Twenty steel balls of 3 mm hold a robot hand in the socket of its arm. Design the ring that keeps them in place. The datum is the hand's end face.

- The balls run on a hardened barrel of 32 mm, centres at 6.15, and stand out to 38 mm in the arm's groove.
- To release, the ring lifts by 1.75 mm; the balls then sink 0.65 mm inward into a groove of the barrel, and nothing may stand out past 36.8 mm.
- The ring rests on a rim at 1.8. A flat plate closes its top at 7.7.
- With the hand off the arm, no ball may fall out.
- Pulling on the hand with 160 N loads each ball with 8 N toward the rim.

One a hand, 200 a year; dry, now and then dusty.

Each ball needs to look out without leaving, and to give way inward. I mill twenty pockets from above into a 7075 ring, 18 degrees apart, each 3.12 mm wide with a round bottom. The balls drop in from the top before the plate closes it.

The pocket's centre lies 0.88 mm inside the 36.8 mm outer face. That leaves a window about 2.6 mm wide there, too narrow for a 3 mm ball. Inward the pocket is open through to the bore. When the balls sink by 0.65 mm they end just inside the outer face.

The bore is 32.1 mm, for a sliding fit on the barrel. Between pockets at least 1.9 mm of metal remain, and 2.8 mm below them, which carries 8 N a ball to the rim without effort. Tumbling and anodising finish it.

The part in FreeCAD (millimetres):

```python
"""Ball cage. Each ball drops into a pocket from above, looks out of its side, and can give way inward."""

import math
import FreeCAD as App
import Part
from FreeCAD import Vector

PLUG_D = 32
CAGE_D = 36.8
CAGE_Z = (1.8, 7.7)
WRIST_BALL, WRIST_BALLS, WRIST_BALL_R, WRIST_BALL_Z, WRIST_BALL_PLAY = 3, 20, 17.52, 6.15, 0.06
X = Vector(1, 0, 0)
Z = Vector(0, 0, 1)


(low, high), r = CAGE_Z, WRIST_BALL / 2 + WRIST_BALL_PLAY
d = r * math.sqrt(0.5)

# outer half: round about z, with a ball-shaped floor
half = Part.Wire([
    Part.Arc(Vector(0, 0, -r), Vector(0, -d, -d), Vector(0, -r, 0)).toShape(),
    Part.makePolygon([Vector(0, -r, 0), Vector(0, -r, high), Vector(0, 0, high), Vector(0, 0, -r)]),
])
outer = Part.Face(half).revolve(Vector(0, 0, 0), Z, 180)

# inner half: a round-bottomed slot towards the axis of the cage
slot = Part.Wire([
    Part.Arc(Vector(0, -r, 0), Vector(0, 0, -r), Vector(0, r, 0)).toShape(),
    Part.makePolygon([Vector(0, r, 0), Vector(0, r, high), Vector(0, -r, high), Vector(0, -r, 0)]),
])
inner = Part.Face(slot).extrude(X * -WRIST_BALL)

pocket = outer.fuse(inner).removeSplitter()
pocket.translate(Vector(WRIST_BALL_R, 0, WRIST_BALL_Z))

cage = Part.makeCylinder(CAGE_D / 2, high - low, Vector(0, 0, low))
cage = cage.cut(Part.makeCylinder(PLUG_D / 2 + 0.05, high - low + 2, Vector(0, 0, low - 1)))
cage = cage.cut([pocket.rotated(Vector(0, 0, 0), Z, 360 * k / WRIST_BALLS) for k in range(WRIST_BALLS)])

result = cage.removeSplitter()
Part.show(result)
```
